This part closes the outer end of a drone's right wing and ties its two skins together there. Expect 50 m/s, sun and rough handling; 200 a year.

Datum: x aft from the nose, y out from the centre line, z up from the chord. The 1.2 mm plastic skins are cut off along a line from (383, 1387) to (575, 1325). The chord runs from x = 386 to 577 at y = 1387, and from 382 to 580 at y = 1325.

Inside face of the skins, share of chord / height, both in per cent:
- upper: 0.5/1.35, 2/2.7, 5/4.15, 10/5.55, 20/6.9, 30/7.3, 42/7.1, 56/6.1, 70/4.5
- lower: 0.5/1.05, 2/2.05, 5/3.05, 10/3.9, 20/4.45, 30/4.2

Both run straight from there to the trailing edge. The spar ends at y = 1300. Stay within y = 1420.

A raked aerofoil that must fit inside one pair of skins and lap over one of them suits powder printing: it needs no tool, and PA12 takes knocks.

A solid plug reaches 12 mm into the wing, 0.08 mm under the skins' inner faces, so it sets their spacing while the glue cures. Powder printing holds its height only to about ±0.3 mm, so a plug can come out 0.14 mm too thick to slide in. Try each one dry and sand it until it slides in with a 0.15 mm feeler under it, which is about the play drawn (2 x 0.08 mm). A tighter one scrapes off the glue that holds the lower skin. It stays at least 13 mm outboard of the spar, and stops 24 mm short of the trailing edge, where the section gets thin.

Outside, the cap adds 14 mm and ends in an elliptical edge, which runs from about y = 1400 in front to 1338 at the rear. It stands 1.6 mm proud of the skins and so shields their cut edges.

Five tabs, 15 mm wide and 1.2 mm thick, lap about 32 mm over the upper skin, with 0.4 mm left for adhesive. They carry the bond well beyond the short plug for little weight. A groove 1 mm wide and 0.6 mm deep crosses the cap at mid-chord, with a 3 mm hole behind it.

The part in CadQuery (millimetres):

```python
"""Right tip."""

import math
import cadquery as cq

ROOT_Y, ROOT_LE, ROOT_TE = 130, 306, 634
TIP_LE, TIP_TE = (387, 1400), (579, 1338)  # x, y of the raked tip's corners
TIP_CAP, TIP_PLUG = 14, 12
TIP_TABS, TAB_LENGTH, TAB_WIDTH = (0.12, 0.26, 0.5, 0.68, 0.9), 32, 15  # shares of the tip's chord
SKIN = 1.2
FOIL = {  # inside of the skins: share of the chord, height in hundredths of it; straight from the last point to the trailing edge
    1: [(0, 0), (0.005, 1.35), (0.02, 2.7), (0.05, 4.15), (0.1, 5.55), (0.2, 6.9), (0.3, 7.3), (0.42, 7.1), (0.56, 6.1), (0.7, 4.5)],
    -1: [(0, 0), (0.005, 1.05), (0.02, 2.05), (0.05, 3.05), (0.1, 3.9), (0.2, 4.45), (0.3, 4.2)]}
TIP_SEAM, TIP_HOLE_D = (0.5, 1, 0.6), 3  # across each tip cap: share of the chord, width, depth
LE_SWEEP = (TIP_LE[0] - ROOT_LE) / (TIP_LE[1] - ROOT_Y)
TE_SWEEP = (TIP_TE[0] - ROOT_TE) / (TIP_TE[1] - ROOT_Y)


def wing_edges(y):
    return ROOT_LE + LE_SWEEP * (y - ROOT_Y), ROOT_TE + TE_SWEEP * (y - ROOT_Y)


def foil_shape(side):
    """Points and outward normals of the upper (1) or lower (-1) surface, for a chord of 1."""
    points = [cq.Vector(t * 100, 0, side * h) for t, h in FOIL[side]]
    tangents = [cq.Vector(0, 0, side), (cq.Vector(100, 0, 0) - points[-1]).normalized()]
    line = cq.Edge.makeSpline(points, tangents, scale=False)
    shape = []
    for k in range(17):
        share = (k / 16) ** 1.8
        tangent = line.tangentAt(share)
        shape.append((line.positionAt(share) * 0.01, cq.Vector(-tangent.z, 0, tangent.x) * side))
    return shape


def foil(y, side, out):
    """One surface of the wing at y, out from the inside of its skin: the curved front, and the height of the straight rear at any x."""
    le, te = wing_edges(y)
    shape = foil_shape(side)
    points = [cq.Vector(le, y, 0) + p * (te - le) + n * out for p, n in shape]
    normal = shape[-1][1]
    ends = [
        cq.Vector(0, 0, side) * ((points[1] - points[0]).Length * 0.4),
        cq.Vector(normal.z, 0, -normal.x) * (side * (points[-1] - points[-2]).Length * 1.03),
    ]
    front = cq.Edge.makeSpline(points, ends, parameters=[float(i) for i in range(len(points))], scale=False)
    return front, lambda x: cq.Vector(x, y, points[-1].z - (x - points[-1].x) * normal.x / normal.z)


def foil_wire(y, out, end):
    """The whole section, cut off square at x = end."""
    (upper, top), (lower, bottom) = foil(y, 1, out), foil(y, -1, out)
    corners = [upper.endPoint(), top(end), bottom(end), lower.endPoint()]
    rear = [cq.Edge.makeLine(a, b) for a, b in zip(corners, corners[1:])]
    return cq.Wire.assembleEdges([upper, *rear, lower])


def wing_solid(out, short, y0, y1):
    wires = [foil_wire(y, out, wing_edges(y)[1] - short) for y in (y0, y1)]
    return cq.Workplane(obj=cq.Solid.makeLoft(wires, True))


TIP_RAKE = math.degrees(math.atan2(TIP_TE[1] - TIP_LE[1], TIP_TE[0] - TIP_LE[0]))
TIP = cq.Plane(  # x along the skins' raked end
    cq.Location((*TIP_LE, 0), (0, 0, 1), TIP_RAKE) * cq.Location((0, -TIP_CAP, 0))
)


def tip_brick(x0, x1, y0, y1):
    """A block in the tip's frame, taller than the wing."""
    return cq.Workplane(TIP).center((x0 + x1) / 2, (y0 + y1) / 2).box(x1 - x0, y1 - y0, 60)


y0, y1, chord = TIP_TE[1] - 80, TIP_LE[1] + 12, math.dist(TIP_LE, TIP_TE)

cap = (
    cq.Workplane(cq.Plane(TIP.toWorldCoords((-30, 0, 3)), TIP.yDir, TIP.xDir))
    .ellipse(TIP_CAP, 18)
    .extrude(330)
    .intersect(tip_brick(-30, 300, 0.2, 30))
)
tabs = (
    cq.Workplane("XY")
    .pushPoints([TIP.toWorldCoords((share * chord, 3)) - cq.Vector(0, (TAB_LENGTH + 3) / 2, 0) for share in TIP_TABS])
    .rect(TAB_WIDTH, TAB_LENGTH + 3)
    .extrude(30)
)
part = wing_solid(SKIN + 1.6, -1, y0, y1).intersect(cap.union(tabs))

share, width, depth = TIP_SEAM
seam = tip_brick(share * chord, share * chord + width, 0.4, 30).cut(wing_solid(SKIN + 1.6 - depth, -1, y0, y1))
hole = (
    cq.Workplane(TIP)
    .center(share * chord + 8, TIP_CAP / 2 - 1)
    .circle(TIP_HOLE_D / 2)
    .extrude(30, both=True)
)
inside = wing_solid(SKIN + 0.4, -2, y0 - 5, y1 + 5).intersect(tip_brick(-40, 310, -120, 0.2))
plug = wing_solid(-0.08, 24, y0, y1).intersect(tip_brick(-30, 300, -TIP_PLUG, 2))

result = part.cut(seam).cut(hole).cut(inside).union(plug)
```
